A mower's electrical box, open at the top, needs a cover that sheds rain and comes off for service; 200 are needed a year. The box measures 620 mm across and 440 mm from rear to front outside. Its rear and front walls end 3 mm below the top edge of the side walls, whose corners are rounded to 3 mm. They have M8 threads 172 mm either side of the middle and 17 mm below that top edge, while an emergency stop on the left wall reaches up to 20 mm below it. Measured from the middle of the rear edge, the cover also carries a 130 × 78 mm nameplate on four 3 mm rivets, 120 × 68 mm apart about a point 226 mm left and 73 mm forward, and a half-kilogram beacon on magnet feet, 203 mm left and 348 mm forward.

The beacon's magnets rule out aluminium and plastic, so the lid is 2 mm DC01 steel, laser cut, folded and powder coated against rust.

All four flanges go outside the walls, so water drips off outside the box. The rear and front flanges are 30 mm deep, enough to take the M8 bolts in 9 mm holes, and each has 1 mm of play to its wall. With none, 440 mm between them over a 440 mm box, folding errors and paint would keep many lids from going on. There are 442 mm between them, and the bolts then draw flange and wall together. The side flanges need no bolts. They are only 16 mm deep and end 6 mm above the emergency stop's cover, with 2 mm of play to each side wall so that the lid drops on easily.

The flanges stop short of the corners. Each can then be folded without meeting its neighbour, and no corner needs welding. Four 3.1 mm holes take the nameplate's rivets.

The model, in CadQuery:

```python
"""Lid. All four flanges go over the walls, so that rain runs off outside.

x runs to the right and y forward from the middle of the box's rear edge; z runs up from the ground, 525 below the box's top edge.
"""

import cadquery as cq

HALF = 310
BOX_LENGTH = 440
BOX_TOP = 525
SHEET = 2
LID_TOP, LID_FLANGE, LID_DRIP, LID_SCREW_X, LID_SCREW_Z = BOX_TOP + SHEET, 30, 16, 172, 508
LID_PLAY = 1  # between the rear and front flanges and their walls, until the bolts draw them together
NAMEPLATE_AT = (-226, 73)
NAMEPLATE_RIVETS = (120, 68)
M8_HOLE = 9


def block(width, length, bottom, top, axis, radius):
    """A block over the middle of the box, its two top edges along the axis rounded."""
    return (
        cq.Workplane("XY", origin=(0, BOX_LENGTH / 2, bottom))
        .box(width, length, top - bottom, centered=(True, True, False))
        .edges(f"|{axis} and >Z")
        .fillet(radius)
    )


rear, front, half, relief = -SHEET - LID_PLAY, BOX_LENGTH + SHEET + LID_PLAY, HALF + 2 * SHEET, 2 * SHEET + 1

# sheet with the rear and front flanges
width, length, bottom = 2 * (half - relief), front - rear, LID_TOP - LID_FLANGE
lengthwise = block(width, length, bottom, LID_TOP, "X", 2 * SHEET).cut(
    block(width, length - 2 * SHEET, bottom, BOX_TOP, "X", SHEET)
)

# sheet with the side flanges
width, length, bottom = 2 * half, front - rear - 2 * relief, LID_TOP - LID_DRIP
crosswise = block(width, length, bottom, LID_TOP, "Y", 2 * SHEET).cut(
    block(width - 2 * SHEET, length, bottom, BOX_TOP, "Y", SHEET)
)

screw_holes = (
    cq.Workplane("XZ", origin=(0, front + 1, 0))
    .pushPoints([(-LID_SCREW_X, LID_SCREW_Z), (LID_SCREW_X, LID_SCREW_Z)])
    .circle(M8_HOLE / 2)
    .extrude(front - rear + 2)
)
rivet_holes = (
    cq.Workplane("XY", origin=(*NAMEPLATE_AT, BOX_TOP - 1))
    .rarray(*NAMEPLATE_RIVETS, 2, 2)
    .circle(3.1 / 2)
    .extrude(SHEET + 2)
)

result = lengthwise.union(crosswise).cut(screw_holes).cut(rivet_holes)
```
